You have the bottom of the aircraft's centre frame. It ties four arms together, and the battery hangs from it. Datum: frame centre, x toward the tail.

- Arms leave at 45°, 135°, 225° and 315°. Each rests on two clamp blocks, 36 mm across the arm and 10 mm along it, centred 76 and 106 mm out.
- Each block takes M3 screws 14 mm either side of the arm's line, and has 2.1 mm locating holes 8.5 mm either side.
- Battery carrier: clinch nuts for 4.2 mm holes at x −7 and 66, y ±30.
- Power board: clinch posts for 4.2 mm holes at (±33, ±16).
- Beacon: M8 stem at (83, −28).
- Leads that come up through the plate: the battery's pair at (−69, 0) and a camera's at (−58, −15), each with a plug of about 16 × 8 mm.

The motors sit 325 mm out, and their position depends on these blocks. In a hard landing each inner block presses down with 1,100 N, and the battery and carrier pull with 150 N. Indoor use; every gram counts. 300 a year.

Everything mounts on one plane, so this is a flat plate: 2 mm aluminium 6061-T6, laser-cut, with no tool to pay for.

The outline is a 180 × 92 mm body with two crossing strips. The strips are 38 mm wide and reach 112 mm out, which leaves 1 mm round the outer blocks.

The 3.4 mm screw holes let a block shift 0.2 mm either way. Two blocks shifted in opposite directions, 30 mm apart, would move the motor by 0.4 / 30 × 234 = 3 mm. So each block also gets two 2.0 mm holes, which grip locating pins.

Three windows take out about 23 g. They stay clear of the blocks, so solid plate backs the 1,100 N, and they leave webs for the power board's posts. The front one, 30 × 48 mm, also lets both leads and their plugs through. The windows have 4 mm corners and the outline 2 mm ones. The beacon's hole is 8.2 mm.

The part in CadQuery (millimetres):

```python
"""Lower plate."""

import math

import cadquery as cq

ARMS = [("front left", 225, 1, 41), ("rear left", 315, -1, 86), ("rear right", 45, 1, 100), ("front right", 135, -1, 158)]
M3_CLEAR = 3.4
CLAMP_STATIONS = (76, 106)
CLAMP_PITCH = 28
DOWEL_D = 2
DOWEL_PITCH = 17
PLATE_T, PLATE_FRONT, PLATE_REAR, PLATE_HALF_W = 2, -88, 92, 46
PLATE_ARM_W, PLATE_ARM_END, PLATE_R = 38, 112, 4
LOWER_WINDOWS = [(-65, 0, 30, 48), (0, 0, 46, 40), (60, 0, 28, 38)]
POWER_HOLES = [(x, y) for x in (-33, 33) for y in (-16, 16)]
BAY_POSTS = [(x, y) for x in (-7, 66) for y in (-30, 30)]
BEACON_AT = (83, -28)


def windows(rows):
    tools = cq.Workplane("XY")
    for x, y, length, width in rows:
        window = cq.Workplane("XY").center(x, y).rect(length, width).extrude(PLATE_T).edges("|Z").fillet(PLATE_R)
        tools = tools.add(window)
    return tools.combine()


def clamp_points(pitch):
    points = []
    for arm in ARMS:
        c, s = math.cos(math.radians(arm[1])), math.sin(math.radians(arm[1]))
        for r in CLAMP_STATIONS:
            for y in (-pitch / 2, pitch / 2):
                points.append((r * c - y * s, r * s + y * c))
    return points


CLAMP_SCREWS, CLAMP_DOWELS = clamp_points(CLAMP_PITCH), clamp_points(DOWEL_PITCH)


def plate_outline():
    plate = (
        cq.Workplane("XY")
        .center((PLATE_FRONT + PLATE_REAR) / 2, 0)
        .rect(PLATE_REAR - PLATE_FRONT, 2 * PLATE_HALF_W)
        .extrude(PLATE_T)
    )
    for angle in (45, 135):
        arm = cq.Workplane("XY").rect(2 * PLATE_ARM_END, PLATE_ARM_W).extrude(PLATE_T)
        plate = plate.union(arm.rotate((0, 0, 0), (0, 0, 1), angle))
    return plate.edges("|Z").fillet(2)


result = (
    plate_outline()
    .cut(windows(LOWER_WINDOWS))
    .faces(">Z")
    .workplane(origin=(0, 0, 0))
    .pushPoints(CLAMP_SCREWS)
    .hole(M3_CLEAR)
    .pushPoints(CLAMP_DOWELS)
    .hole(DOWEL_D)
    .pushPoints(POWER_HOLES + BAY_POSTS)
    .hole(4.2)  # self-clinching standoffs and nuts M3
    .pushPoints([BEACON_AT])
    .hole(8.2)
)
```
